Behind a rotary mower's blade, 23 short chains hang side by side at 24 mm pitch to stop stones. Each has two links of 5 mm wire, 20 mm wide and 35 mm long inside, and all hang on one 7.94 mm rod held only at its ends, in deck skirts whose inner faces are 574 mm apart. Design the piece that keeps the chains spaced, supports the rod and closes the deck's rear above them. With the rod's axis as datum, the deck top's underside is 63 mm up and its sheet ends 26 mm forward. A baffle further forward reaches to 6 mm below the axis, and clippings must fall behind it. Expect thrown stones and wet grass. One is needed per machine, 400 a year.

Supported only at its ends, the rod would sag nearly 10 mm under a 100 N pull in the middle. A shelf just under it solves that and can space the chains too. So the comb is an L-shaped sheet of 2.28 mm S235, laser-cut and folded once, with a strip welded to it, and is welded under the deck.

The upright leg stands 30 mm ahead of the rod and runs from the deck down to 6.7 mm below the axis, level with the baffle's top. A stone that flies straight over the baffle meets this wall. With the wall alone, one that glances down off the deck could miss the chains: their top links hang edge-on and leave gaps 19 mm wide under the shelf, down to where the lower links reach full width, 36 mm below the axis. So a strip 30 mm deep, of the same sheet and width, is welded under the shelf between the fold and the slots, and reaches 36.7 mm below the axis. It stands 5 mm behind the wall's face, clear of the bend and out of the clippings' way, and nearly 13 mm ahead of the chains. The widest openings left are about 13 mm, between the end chains and the skirts. The shelf lies 0.5 mm under the rod. Its 23 slots are 7 mm wide for 5 mm wire and open to the rear, so chains can be put in before the rod is pushed through. Between them stand teeth 17 mm wide, which catch the rod. The comb is 566 mm wide, leaving room for the bends of the deck's skirts.

CAD program (FreeCAD, mm):

```python
"""Chain comb. The deck's rear wall, as far down as the baffle's top, and a strip below that covers the gaps between the chains' top links. The slots in its shelf keep the chains apart, and its teeth bear their rod; origin on the rod"""

import math
import FreeCAD as App
import Part
from FreeCAD import Vector

COVER_T = 2.28
DECK_T = 3.04
DECK_X = 290
DECK_TOP = 154
DECK_REAR = 322
ROD_D = 7.938
CHAIN_ROD = (DECK_REAR + 26, 88)
CHAINS = 23
CHAIN_PITCH = 24
COMB_SLOT = 7
STRIP_Y, STRIP_H = -25, 30  # front face, behind the bend; reaches down to the lower links' full width


def outline(*parts):
    """A face bounded by straight lines and arcs; a part is a corner, or an arc's start, middle and end."""
    edges = []
    for part, following in zip(parts, parts[1:] + parts[:1]):
        if len(part) == 3:
            edges.append(Part.Arc(*part).toShape())
        edges.append(Part.LineSegment(part[-1], following[0]).toShape())
    return Part.Face(Part.Wire(edges))


CHAIN_PLACES = [(k - CHAINS // 2) * CHAIN_PITCH for k in range(CHAINS)]

shelf, half = -ROD_D / 2 - 0.5 - COVER_T, DECK_X - 2 * DECK_T - 1
rear, front, top = -30, 10, DECK_TOP - DECK_T - CHAIN_ROD[1]

# Sheet bent with inside radius COVER_T
inner, outer = COVER_T, 2 * COVER_T
bend_y, bend_z = rear + outer, shelf + outer
diagonal = math.sqrt(0.5)
section = outline(
    [Vector(-half, rear, top)],
    [
        Vector(-half, rear, bend_z),
        Vector(-half, bend_y - outer * diagonal, bend_z - outer * diagonal),
        Vector(-half, bend_y, shelf),
    ],
    [Vector(-half, front, shelf)],
    [Vector(-half, front, shelf + COVER_T)],
    [
        Vector(-half, bend_y, shelf + COVER_T),
        Vector(-half, bend_y - inner * diagonal, bend_z - inner * diagonal),
        Vector(-half, rear + COVER_T, bend_z),
    ],
    [Vector(-half, rear + COVER_T, top)],
)
sheet = section.extrude(Vector(2 * half, 0, 0))

strip = Part.makeBox(2 * half, COVER_T, STRIP_H + 1, Vector(-half, STRIP_Y, shelf - STRIP_H))  # welded under the shelf
comb = sheet.fuse(strip).removeSplitter()

# Slots, open at the shelf's front edge
slot_r = COMB_SLOT / 2
slot_rear, slot_front = 1 - 32 / 2, 1 + 32 / 2
slots = []
for x in CHAIN_PLACES:
    z = shelf - 1
    slot = outline(
        [Vector(x - slot_r, slot_front, z)],
        [
            Vector(x - slot_r, slot_rear + slot_r, z),
            Vector(x, slot_rear, z),
            Vector(x + slot_r, slot_rear + slot_r, z),
        ],
        [Vector(x + slot_r, slot_front, z)],
    )
    slots.append(slot.extrude(Vector(0, 0, COVER_T + 2)))

result = comb.cut(slots)
Part.show(result)
```
